A steering pump's rotor is driven by this piece from a belt pulley, with 17 N·m and a belt pull of 1,000 N acting 85.6 mm in front of the rotor's rear face, the datum. The rotor fills 0 to 15 mm and has a 20-tooth involute spline, module 0.6, with 25° flanks; a 10 mm bush lies from -12.8 to -0.8, a 17 mm lip seal from 44 to 51 and a 17 mm ball bearing from 56 to 68. The pulley's 17 mm bore runs from 68 to 92, with a 5 × 5 × 16 mm key centred at 78, and an M12 nut clamps it against the bearing with 22 kN; between rotor and seal the piece passes through a 14 mm hole up to 25 mm and an 18 mm hole beyond, and 60,000 a year are wanted.

Bending, torque and a rubbing lip together call for 42CrMo4, turned, with hobbed splines, induction hardened from journal to seal and ground. The thread stays soft.

The weakest section under torque is the 10.3 mm neck in front of the splines, just under their 10.5 mm root so that the hob runs out. The bush's 343 N acts 30 mm away: 97 MPa in bending, 79 MPa in torsion, 168 MPa combined.

A 21.5 mm collar behind the bearing takes the nut's clamp. The groove behind the thread is 9.5 mm across, so 22 kN gives 310 MPa there.

The bearing seat is 17.01 mm for a press fit and the hub seat 16.98 mm, so the pulley slides on. A taper from 16 to 17 mm eases the shaft through the lip.

CAD program (CadQuery, mm):

```python
"""Shaft."""

import math
import cadquery as cq

LEAD_IN = 0.8
RING_W = 15
SHAFT_D, JOURNAL_D, BEARING_SEAT_D, HUB_SEAT_D, NECK_D = 17, 9.97, 17.01, 16.98, 10.3
COLLAR_D, COLLAR_X = 21.5, 52  # it bears the 22 kN of the nut
MODULE = 0.6
TEETH = 20
FLANK = 25
SPLINE_D = MODULE * (TEETH + 2)
SHAFT_FROM = -13.8
SHAFT_TO = 107
BUSH_BORE = 10
BUSH_L = 12
BUSH_DEEP = LEAD_IN + BUSH_L
SEAL_X = 44
BEARING_X = 56
BEARING_W = 12
CLIP_X = BEARING_X + BEARING_W
KEY_X = 78
KEY_W = 5
KEY_L = 16
KEY_SUNK = 3
NUT_D = 12
NUT_PITCH = 1.75
SEAT_END = 88
SHAFT_RELIEF = (9.5, SEAT_END, SEAT_END + 2 * NUT_PITCH)  # grooves are (diameter, from, to)
SHAFT = [(BUSH_BORE - 1, SHAFT_FROM), (JOURNAL_D, -BUSH_DEEP), (JOURNAL_D, 0), (SPLINE_D, 1.5), (SPLINE_D, RING_W), (NECK_D, 18), (NECK_D, 23.5),
         (SHAFT_D - 1, 28.5), (SHAFT_D - 1, SEAL_X - 2), (SHAFT_D, SEAL_X), (SHAFT_D, COLLAR_X), (COLLAR_D, COLLAR_X), (COLLAR_D, BEARING_X),
         (BEARING_SEAT_D, BEARING_X), (BEARING_SEAT_D, CLIP_X), (HUB_SEAT_D, CLIP_X),
         (HUB_SEAT_D, SEAT_END - 0.5), (HUB_SEAT_D - 1, SEAT_END), (NUT_D, SEAT_END), (NUT_D, SHAFT_TO - 1.3), (NUT_D - 2.6, SHAFT_TO)]  # d, z


def turned(steps):
    """A solid round body about z, from its steps (diameter, z)."""
    corners = [(0, steps[0][1]), *[(d / 2, z) for d, z in steps], (0, steps[-1][1])]
    return cq.Workplane("XZ").polyline(corners).close().revolve(360, (0, 0), (0, 1))


def tube(outer, inner, z0, z1):
    return cq.Workplane("XY", origin=(0, 0, z0)).circle(outer / 2).circle(inner / 2).extrude(z1 - z0)


def spline(section):
    """Draw the section of the involute spline on a workplane."""
    pitch_r, flank = MODULE * TEETH / 2, math.radians(FLANK)
    root, middle, tip = [pitch_r - 1.25 * MODULE + 2.25 * MODULE * k / 2 for k in range(3)]

    def point(r, side, tooth):
        angle = math.acos(min(pitch_r * math.cos(flank) / r, 1))
        half = math.pi / 2 / TEETH + math.tan(flank) - flank - math.tan(angle) + angle
        turn = 2 * math.pi * tooth / TEETH + side * half
        return r * math.cos(turn), r * math.sin(turn)

    section = section.moveTo(*point(root, -1, 0))
    for tooth in range(TEETH):
        section = (
            section
            .threePointArc(point(middle, -1, tooth), point(tip, -1, tooth))
            .threePointArc(point(tip, 0, tooth), point(tip, 1, tooth))
            .threePointArc(point(middle, 1, tooth), point(root, 1, tooth))
            .threePointArc(point(root, 0, tooth + 0.5), point(root, -1, (tooth + 1) % TEETH))
        )
    return section.close()


spline_gaps = spline(cq.Workplane("XY").circle(SPLINE_D)).extrude(20)

keyway = (
    cq.Workplane("YZ", origin=(SHAFT_D / 2 - KEY_SUNK, 0, 0))
    .center(0, KEY_X)
    .slot2D(KEY_L, KEY_W, 90)
    .extrude(KEY_W)
)

result = (
    turned(SHAFT)
    .cut(tube(COLLAR_D, *SHAFT_RELIEF))
    .cut(spline_gaps)
    .cut(keyway)
)
```
